Two of the four rotors on a 25 g indoor quadcopter turn clockwise seen from above, and this is their propeller; 400,000 are needed a year. Each lifts 6.25 gf in hover at about 29,500 rpm, and its motor could reach 59,000 rpm unloaded and 1.5 mN m stalled. It goes by hand onto a plain 0.8 mm shaft that stands 5 mm above the motor's face. A fixed bush rises 0.5 mm round that shaft, and a fixed ring with a 3.4 mm bore surrounds it up to 4.6 mm above the face. Neighbouring rotor axes are 36 mm apart. Blades hit walls and furniture, and must survive that.

Blades that hit furniture should bend rather than snap, so this is moulded PA6, gated at the hub's tip.

- **Diameter:** 34.4 mm leaves 1.6 mm to the next disc.
- **Blades:** two, with a pitch of about 23 mm and a widest chord, seen from above, of 4.95 mm at 10 mm radius. Measured along the axis, they are 0.72 mm thick from 7 to 14.5 mm radius, with 0.3 mm edges that still fill. At 59,000 rpm a 0.04 g blade centred at 9.4 mm pulls about 14 N, roughly 7 MPa over 2 mm² near the root.
- **Bore:** three flats, 0.75 mm across their inscribed circle, press on the 0.8 mm shaft. Relief between them lets the nylon give.
- **Hub:** pushed to the bore's end, 3.8 mm deep, it stops 1.2 mm above the motor and clears the bush by 0.7 mm. It tapers to 2.6 mm at the bottom and passes the ring with over 0.2 mm a side. The blades sit at 6.2 mm on the hub, above the ring.

The part in CadQuery (millimetres):

```python
"""Propeller A. Heights count from the hub's lower end, which sits 1.2 above the motor's face."""

import math
import cadquery as cq

SHAFT_L = 5
PROP_D, HUB_D, HUB_H, BLADE_Z = 34.4, 3.1, 7.5, 6.2
HUB_TIP_D, HUB_EYE_D, HUB_EYE_DEPTH = 1.7, 0.7, 1.5
HUB_GAP, HUB_END_D = 1.2, 2.6
PROP_BORE, BORE_RELIEF = 0.75, 0.86  # three flats press on the 0.8 motor shaft, relieved between; core pin ground to 0.01
BLADE_EDGE = 0.3  # blunt enough to fill in nylon
CAMBER = 0.06  # the mean line rises by this share of the chord
BLADE = [(0.9, 2.5, 30, 0.9), (2.5, 3.2, 31, 0.8), (4.5, 3.9, 30, 0.75), (7, 4.6, 25, 0.72), (10, 4.95, 20, 0.72), (12.5, 4.65, 17, 0.72),
         (14.5, 3.9, 15, 0.72), (15.9, 2.9, 14, 0.68), (16.8, 1.8, 13, 0.6), (PROP_D / 2, 0.7, 13, 0.5)]


def turned(points):
    """A profile of (radius, height) turned about z."""
    return cq.Workplane("XZ").polyline(points).close().revolve(360, (0, 0), (0, 1))


def pin(d, z0, z1, draft=0.6):
    """A round boss or core pin, d across at z0, that narrows toward z1."""
    return turned([(0, z0), (d / 2, z0), (d / 2 - abs(z1 - z0) * math.tan(math.radians(draft)), z1), (0, z1)])


def blade_point(radius, y, angle, hand, lift=0):
    """A point over the blade's chord line."""
    return cq.Vector(radius, y, BLADE_Z + hand * y * math.tan(math.radians(angle)) + lift)


def blade_face(station, hand, side):
    """The section's back (side 1), its hollow face (-1) or its mean line (0), from the leading edge to the trailing one."""
    radius, chord, angle, thick = station
    lifts = ((0.5, side * BLADE_EDGE / 2), (0.08, CAMBER * chord + side * thick / 2), (-0.5, side * BLADE_EDGE / 2))
    return cq.Edge.makeSpline([blade_point(radius, hand * share * chord, angle, hand, lift) for share, lift in lifts], parameters=[0, 0.5, 1])


def blade(hand):
    """A thin cambered section, thickest a little ahead of the middle."""
    sections = []
    for station in BLADE:
        back, face = (blade_face(station, hand, side) for side in (1, -1))
        sections.append(cq.Wire.assembleEdges([
            back,
            cq.Edge.makeLine(back.endPoint(), face.endPoint()),
            face,
            cq.Edge.makeLine(face.startPoint(), back.startPoint()),
        ]))
    return cq.Workplane(obj=cq.Solid.makeLoft(sections))


hand = -1

r, grip = HUB_D / 2, SHAFT_L - HUB_GAP
tip = HUB_H + math.sqrt(r**2 - HUB_TIP_D**2 / 4)
mid = math.acos(HUB_TIP_D / HUB_D) / 2  # halfway along the hub's round nose

hub = (
    cq.Workplane("YZ")
    .polyline([(r, HUB_H), (r, BLADE_Z - 1.2), (HUB_END_D / 2, 0), (PROP_BORE / 2 + 0.3, 0), (PROP_BORE / 2 - 0.05, 0.35),
               (0, 0.35), (0, tip), (HUB_TIP_D / 2, tip)])
    .threePointArc((r * math.cos(mid), HUB_H + r * math.sin(mid)), (r, HUB_H))
    .close()
    .revolve(360, (0, 0), (0, 1))
)

# a triangle's corners lie twice as far out as its flats
corners = [(PROP_BORE * math.cos(math.radians(a)), PROP_BORE * math.sin(math.radians(a))) for a in (0, 120, 240)]
bore = (
    cq.Workplane("XY")
    .circle(BORE_RELIEF / 2)
    .extrude(grip)
    .intersect(cq.Workplane("XY").polyline(corners).close().extrude(grip))
)
one_blade = blade(hand)

result = (
    hub.cut(bore)
    .cut(pin(HUB_EYE_D, tip, tip - HUB_EYE_DEPTH))
    .union(one_blade)
    .union(one_blade.rotate((0, 0, 0), (0, 0, 1), 180))
)
```
